This is the shaft of a 750 W servo motor. All stations are in mm from the mounting face, positive toward the machine.

- Machine's hub: 16 mm bore, 5 mm key, shaft ending at +38. It is pulled on by an M5 screw.
- Lip seal for 20 mm, its lip at -3.2.
- Front bearing 6204, from -7 to -21, inner ring 28.6 mm outside, held in front by a 1.2 mm circlip.
- Rotor core, 24 mm bore, with a balance plate at each end: -35 to -91 in all.
- Rear bearing 6202, from -103.1 to -114.1.
- Encoder hub: 8 mm bore, 17.5 mm deep, starting at -121.6, held by an M4 screw.

The load is 390 N sideways at +21.5 and 7.1 N m peak, at up to 3,000 rpm, in both directions. We make 3,000 a year.

Everything is round but the keyway, so the shaft is turned from C45, then milled for the key and ground on the bearing seats and under the seal's lip. There the wheel plunges without moving along the shaft, since spiral marks would pump past the lip in one direction of turning.

The largest step is a 27 mm collar between front bearing and rotor. It stops both, and stays below the bearing's 28.6 mm inner ring. From there the diameters fall toward each end, so every part slides on from its own side: 24.05 mm for the core, a 0.05 mm press, and 15 mm for the rear bearing. The 20 mm shoulder before the rear bearing stops its inner ring.

The bending moment is greatest at the middle of the front bearing: 390 N x 35.5 mm on 785 mm³ gives 18 MPa, low for this steel. The stress is highest at the circlip groove, 19 mm across, just in front of the bearing: 390 N x 28.5 mm on 673 mm³ gives 17 MPa, and the groove's sharp corners raise that about threefold, to 50 MPa. C45 bears some 250 MPa in reversed bending, so this is low too.

The keyway is 25 mm long and 3 deep, centred at +21.5. Both ends have a centre for turning and grinding, with an M5 thread in front and M4 behind.

The part in build123d (millimetres):

```python
"""Small shaft."""

import math
from types import SimpleNamespace
from build123d import *

CORE_DRAFT = 3
LEAD_IN = 0.5
SLIP, PRESS = 0.06, 0.05  # play of pilots; interference of the rotor
JOURNAL, KEY_FIT = 0.007, 0.025  # bearing seats, k5; keyways, P9
HUB_WALL = 4
WEB = 4
BORE_STEP = 0.5  # shoulder behind the stator
CAP_SUNK = 0.5
BEARING_Z = -7
CLAMP_REACH = 2.5
CLIP_GROOVE = 1.3
COLLAR_Z, CENTRE_D = 5, 5
WAVE_H = 1.5  # fitted height of the wave spring
LAMINATION = 0.5
AIR_GAP, BAND, BALANCE_T = 0.5, 0.3, 3
COVER_GASKET = 1
SQUEEZED = 0.76
STUB_D, STUB_L, NECK_D, HUB_Z = 8, 17, 12, -2  # shaft end under the encoder
BEARINGS = {"6202": (15, 35, 11, 21.4), "6204": (20, 47, 14, 28.6), "6205": (25, 52, 15, 33.6)}  # bore, outside, width, inner ring
PITCH = {2.5: 0.45, 3: 0.5, 4: 0.7, 5: 0.8, 6: 1}


def frame(**sizes):
    """One motor's sizes, with the stations along its shaft that follow from them."""
    m = SimpleNamespace(**sizes)
    m.front_bore, m.front_d, m.front_w, _ = BEARINGS[m.front_bearing]
    m.rear_bore, m.rear_d, m.rear_w, _ = BEARINGS[m.rear_bearing]
    m.cap_boss = m.front_d - 6
    m.cap_z = m.pilot_h - (CAP_SUNK if m.cap_ring else 0)
    m.clamp_z = BEARING_Z - m.front_w
    m.clamp_screw_r = m.front_d / 2 + HUB_WALL + CLAMP_REACH
    m.stack_end = m.stack_z - m.stack
    m.stack_mid = m.stack_z - m.stack / 2
    m.sheets = round(m.stack / LAMINATION)
    m.magnet_r = m.stator_bore / 2 - AIR_GAP - BAND
    m.shield_z = -m.flange_t - m.housing_l
    m.cover_z = m.back_z - COVER_GASKET * SQUEEZED
    m.rear_z = m.back_z + WEB + WAVE_H
    m.stub_z = m.back_z + HUB_Z
    m.rear_spigot = m.stator_d - 2 * BORE_STEP
    m.key_z = (m.tip + COLLAR_Z) / 2
    m.place = Location((*m.at, m.width / 2), (0, 0, m.yaw)) * Plane.YZ.location
    return m


SMALL = frame(
    name="Small", number=1, at=(13.2, -137), yaw=4,
    width=90, corner=7.5, flange_t=16, housing_l=91, shield_l=12.6, back_z=-119.6,
    bolt_circle=100, bolt_hole=6.6, pilot_d=80, pilot_h=3, cap_d=78, cap_ring=None,  # IEC 60072 FF100 face
    shaft_d=16, tip=38, end_thread=5, cap_screw_r=28.5, cap_screw_angle=60,
    tie=(39.7, 24.6), tie_d=5, tie_pocket=10, tie_mouth=5, tie_depth=5.2, tie_l=110, rear_tie_l=None,
    notch=29.5, notch_r=3, edge_r=0.6, panel=16.2, groove_at=18.5, groove_pitch=2.9, groove_w=1.4, groove_h=1, flutes=(35.5, 38.2, 40.9),
    key_w=5, key_l=25, key_depth=3, clip_d=19, front_bearing="6204", rear_bearing="6202", lead_r=28.5,
    stator_d=80, stator_bore=46, stack=50, stack_z=-38, tooth=6, slot_in=25, slot_out=35.8, guard=8.5,
    mouth=2.6, shrink=0.12,  # the winding needle's lane; the stator's interference, which lasts to 150 C
    core_seat=24, core_collar=27, rear_shoulder=20, core_flat=18.7, magnet_w=11, crown_r=15,
    turns=50, wire=0.63, coil_grams=19, rated=2.39, peak=7.1, rpm=3000, amps=3, radial=390)


def lean(height, angle=CORE_DRAFT):
    return abs(height) * math.tan(math.radians(angle))


def outline(points, plane=Plane.XY):
    """A sketch through points (x, y), rounded where a third number gives a radius."""
    with BuildSketch(plane) as sketch:
        Polygon(*[p[:2] for p in points], align=None)
        for radius in sorted({p[2] for p in points if len(p) > 2}):
            corners = [p[:2] for p in points if p[2:] == (radius,)]
            fillet([v for v in sketch.vertices() if any(math.dist((v.X, v.Y), c) < 1e-4 for c in corners)], radius)
    return sketch.sketch


def section(points):
    """A half section (radius, z) to revolve."""
    return outline(points, Plane.XZ)


HANGING = (Align.CENTER, Align.CENTER, Align.MAX)
END_THREAD = 12
STUB_THREAD = 9


def drilled_depth(d, thread, run_out=2):
    """To the tip of the tap drill; the run-out is in pitches."""
    return round(thread + run_out * PITCH[d] + 0.3 * (d - PITCH[d]), 1)


def tapped(d, thread, run_out=2):
    """A blind tapped hole along -z."""
    core, tip = (d - PITCH[d]) / 2, drilled_depth(d, thread, run_out)
    with BuildPart() as hole:
        revolve(section([(0, 0), (d / 2, 0), (d / 2, -thread), (core, -thread), (core, 0.6 * core - tip), (0, -tip)]), Axis.Z)
    return hole.part


def shaft_steps(m):
    """Diameter and rear end of each step, from the tip backward."""
    return [(m.shaft_d, COLLAR_Z), (m.front_bore - SLIP, BEARING_Z + CLIP_GROOVE), (m.clip_d, BEARING_Z), (m.front_bore + JOURNAL, m.clamp_z),
            (m.core_collar, m.stack_z + BALANCE_T), (m.core_seat + PRESS, m.stack_end - BALANCE_T - 2), (m.rear_shoulder, m.rear_z + m.rear_w),
            (m.rear_bore + JOURNAL, m.rear_z), (NECK_D, m.stub_z), (STUB_D - 0.01, m.stub_z - STUB_L)]


def shaft_profile(m):
    """The shaft's side from its tip backward, with a lead-in on each step."""
    steps, points, z = shaft_steps(m), [], m.tip
    for k, (d, end) in enumerate(steps):
        before, after = steps[k - 1][0] if k else 0, steps[k + 1][0] if k + 1 < len(steps) else 0
        points += [(d / 2 - LEAD_IN, z), (d / 2, z - LEAD_IN)] if d > before + 2 else [(d / 2, z)]
        points += [(d / 2, end + LEAD_IN), (d / 2 - LEAD_IN, end)] if d > after + 2 else [(d / 2, end)]
        z = end
    return points


def centre_d(m):
    return m.end_thread + 1.5 if m.end_thread else CENTRE_D


m = SMALL

with BuildPart() as shaft:
    revolve(section([(0, m.tip), *shaft_profile(m), (0, m.stub_z - STUB_L)]), Axis.Z)
    with BuildSketch(Plane.YZ.offset(m.shaft_d / 2 - m.key_depth)):  # DIN 6885 keyway
        with Locations((0, m.key_z)):
            SlotOverall(m.key_l, m.key_w - KEY_FIT, rotation=90)
    extrude(amount=m.key_depth, mode=Mode.SUBTRACT)
    with Locations((0, 0, m.tip)):
        Cone(0, centre_d(m) / 2, lean(centre_d(m) / 2, 60), align=HANGING, mode=Mode.SUBTRACT)
        if m.end_thread:
            add(tapped(m.end_thread, END_THREAD), mode=Mode.SUBTRACT)
    with Locations(Location((0, 0, m.stub_z - STUB_L), (180, 0, 0))):
        Cone(0, CENTRE_D / 2, lean(CENTRE_D / 2, 60), align=HANGING, mode=Mode.SUBTRACT)
        add(tapped(4, STUB_THREAD), mode=Mode.SUBTRACT)

result = shaft.part
```
